- Closes the fan chamber of a robot vacuum and lets air in from the dust box above.
- Datum: fan axis, on the top face of the chamber's walls; mm, +y to the rear.
- Chamber: circle of radius 35.5 about (3.5, −2.5), with a duct to the rear through (38.5, 3.4), (23, 95), (−17, 95), (10, 25); walls 1.5 thick. The body's wall, inner radius 123.2 about (0, −30), ends the duct.
- Bosses for 2.6 × 8 screws: (30, −29.7), (−23, −29.7), (−23, 24.7), (32.9, 52).
- Fan: vane tops fall from height 8.6 at radius 19.5 to 2.2 at 28.5; nose at 12.3.
- Sponge ring, 38 inside and 48 outside, bonded on top at 14.6.
- Dust box above: underside at 4.4 beyond radius 32, hollow inside radius 25.5.
- Flow 2 l/s. With the box out, nothing thicker than 8 mm may reach the fan.
- 200,000 a year.

An open fan leaks over its vane tops, so the cover follows them: a cone inside stands 0.9 to 1.3 mm off the vanes. It rises into a neck that fits the dust box's hollow and carries the sponge ring at 14.6.

The inlet needs a guard, and a separate grille would be one more part. It is moulded in: a centre disc and a ring, held by eight spokes 1.3 mm wide. The gaps are 6.8 mm at most. They leave about 830 mm² open, so the air passes at only 2.4 m/s. The guard is 1.5 mm thick and clears the fan's nose by 0.8 mm.

Round the neck a flat plate 1.5 mm thick covers the chamber, the duct and their walls, and four screws hold it down. The one at (−23, 24.7) sits close to the cone: its 4.9 mm head reaches in to a radius of 31.3 mm. A flared foot with a radius of 32.3 mm would run 1 mm into the head, and the screw couldn't seat. So the cone ends in an upright foot with a radius of 30.9 mm, which leaves the head 0.4 mm clear. The foot's wall is just over 1.3 mm thick and stands 1 mm off the vanes. The sponge ring's seat is 5 mm wide and would be a thick lump, so a groove cores it out from below.

ABS is stiff enough, since the pressure is only a few hundred pascals.

The model, in CadQuery:

```python
"""Blower cover. The brief's datum lies at (0, 30, 20) here."""

import cadquery as cq

R = 125
WALL = 1.8
THIN = 1.5  # wall of the inner mouldings
SPLIT_Z = 20  # top face of the chamber's walls
BIG = dict(clear=3, boss=5.4)
BLOWER = (0, 30)
SCROLL, SCROLL_R = (3.5, 27.5), 35.5
DUCT = [(38.5, 33.4), (23, 125), (-17, 125), (10, 55)]
BLOWER_SCREWS = [(30, 0.3), (-23, 0.3), (-23, 54.7), (32.9, 82)]
IMPELLER_R = 29
INLET_R = 19
INLET_Z = 34.6
SEAL_W = 5


def scroll_plate(grow):
    """The scroll and its duct, grown all round, as a plate on the split."""
    base = cq.Workplane("XY", origin=(0, 0, SPLIT_Z))
    duct = base.polyline(DUCT).close().offset2D(grow).extrude(THIN)
    return base.center(*SCROLL).circle(SCROLL_R + grow).extrude(THIN).union(duct)


def turned(profile):
    """Revolves a profile of (radius, z) corners about the blower's upright axis."""
    return (
        cq.Workplane("XZ", origin=(*BLOWER, 0))
        .polyline(profile)
        .close()
        .revolve(360, (0, 0), (0, 1))
    )


SHROUD = [(IMPELLER_R + 0.6, SPLIT_Z), (IMPELLER_R + 0.5, 22.6), (INLET_R, 30.6)]  # the blower cover's inside; its foot is upright to clear a screw's head

top, guard_z = SPLIT_Z + THIN, INLET_Z - THIN
split = cq.Workplane("XY", origin=(0, 0, SPLIT_Z))

cover = (
    scroll_plate(THIN + 0.3)
    .union(split.pushPoints(BLOWER_SCREWS).circle(BIG["boss"] / 2 + 0.5).extrude(THIN))
    .intersect(split.circle(R - WALL - 0.3).extrude(THIN))
)
cover = cover.union(turned([
    (0, top),
    (IMPELLER_R + 1.9, top),
    (IMPELLER_R + 1.8, 23.5),
    (INLET_R + SEAL_W + 0.1, 28.7),
    (INLET_R + SEAL_W, INLET_Z),
    (0, INLET_Z),
]))
cover = cover.cut(turned([(0, SPLIT_Z), *SHROUD, (INLET_R - 0.1, guard_z), (0, guard_z)]))
cover = cover.cut(turned([
    (INLET_R + 1.3, 27),
    (INLET_R + 3.7, 27),
    (INLET_R + 3.5, guard_z),
    (INLET_R + 1.5, guard_z),
]))  # cores out the seal's seat

# openings of the inlet guard, between its rings and spokes
inlet = cq.Workplane("XY", origin=(*BLOWER, guard_z))
guard = (
    inlet.circle(INLET_R - 0.1).circle(12.2).extrude(THIN)
    .union(inlet.circle(10.8).circle(4).extrude(THIN))
)
spoke = inlet.rect(2 * INLET_R, 1.3).extrude(THIN)
for angle in (0, 45, 90, 135):
    guard = guard.cut(spoke.rotate((*BLOWER, 0), (*BLOWER, 1), angle))
cover = cover.cut(guard)

cover = cover.cut(split.pushPoints(BLOWER_SCREWS).circle(BIG["clear"] / 2).extrude(THIN))

result = cover
```
